Two steel rods slide side by side in a cover on a cleanroom chamber's wall. Four of these supports carry them, and all four should be the same part.

Datum: mid-height of the cover, on the rods' common vertical line; x toward the wall.
- The cover's inside runs from x = -10.5 to 37 mm and ±20.5 mm in height.
- Rods 8 mm in diameter, 6.5 mm above and below the datum. They stroke 12 mm and can't be lubricated.
- M4 screws come through the cover's lower side at x = 12 and 22 mm.
- A collar 16 mm in diameter stops against the support.
- On the opposite face a spring 8 mm in diameter must be held at x = 27 mm, its seat 12 mm from the collar's stop face. At one end of the chamber it lies 4.7 mm above the datum, at the other 4.7 mm below.
- Spring forces only, below 50 N.

Yearly quantity: 800.

The rods run dry, so the supports are acetal, which slides on stainless without grease. The load is so small that strength doesn't matter. Each guide is a sawn block, drilled in a jig.

Two 8.3 mm bores give the rods 0.3 mm of play. That is close enough to keep them in line and loose enough that a slight misalignment between four blocks doesn't jam them.

The block is 16 mm thick: the 12 mm asked for between spring seat and stop face, plus a 4 mm deep pocket. The pocket is 8.5 mm across and keeps the spring from wandering. There is one on each face, high on one and low on the other, so the same block serves both ends of the chamber.

It is 42 mm wide and 37 mm high. It stands on the cover's lower side and stops 4 mm short of the upper one, so it needs no fitting there. The two M4 threads are 12 mm deep, long enough for soft plastic.

The model, in CadQuery:

```python
"""Rod guide."""

import cadquery as cq

SHEET = 1.5  # thickness of the cover
HOUSING_H = 44
ROOM = HOUSING_H / 2 - SHEET
HOOK_T = 3
ROD_Y = 6.5
CRANK = 11
HOOK_Y = ROD_Y - 0.3 - HOOK_T
HOOK_MID = HOOK_Y + HOOK_T / 2
HOOK_ARM = 16
GUIDE_W, GUIDE_H, GUIDE_T, GUIDE_X = 42, 37, 16, 13
GUIDE_BORE, GUIDE_SCREWS, GUIDE_TAP = 8.3, (12, 22), 12
POCKET_D, POCKET = 8.5, 4  # seats the 8 mm spring

bottom = cq.Workplane("XY", origin=(0, 0, -ROOM))
front = cq.Workplane("XZ", origin=(0, -GUIDE_T / 2, 0))
back = cq.Workplane("ZX", origin=(0, GUIDE_T / 2, 0))

guide = (
    bottom.center(GUIDE_X, 0)
    .box(GUIDE_W, GUIDE_T, GUIDE_H, centered=(True, True, False))
    .copyWorkplane(front)
    .pushPoints([(0, -ROD_Y), (0, ROD_Y)])
    .hole(GUIDE_BORE)
    .copyWorkplane(bottom)
    .pushPoints([(x, 0) for x in GUIDE_SCREWS])
    .circle(4 / 2)
    .cutBlind(GUIDE_TAP)
    .copyWorkplane(front)
    .pushPoints([(CRANK + HOOK_ARM, HOOK_MID)])
    .hole(POCKET_D, POCKET)
    .copyWorkplane(back)
    .pushPoints([(-HOOK_MID, CRANK + HOOK_ARM)])
    .hole(POCKET_D, POCKET)
)

result = guide
```
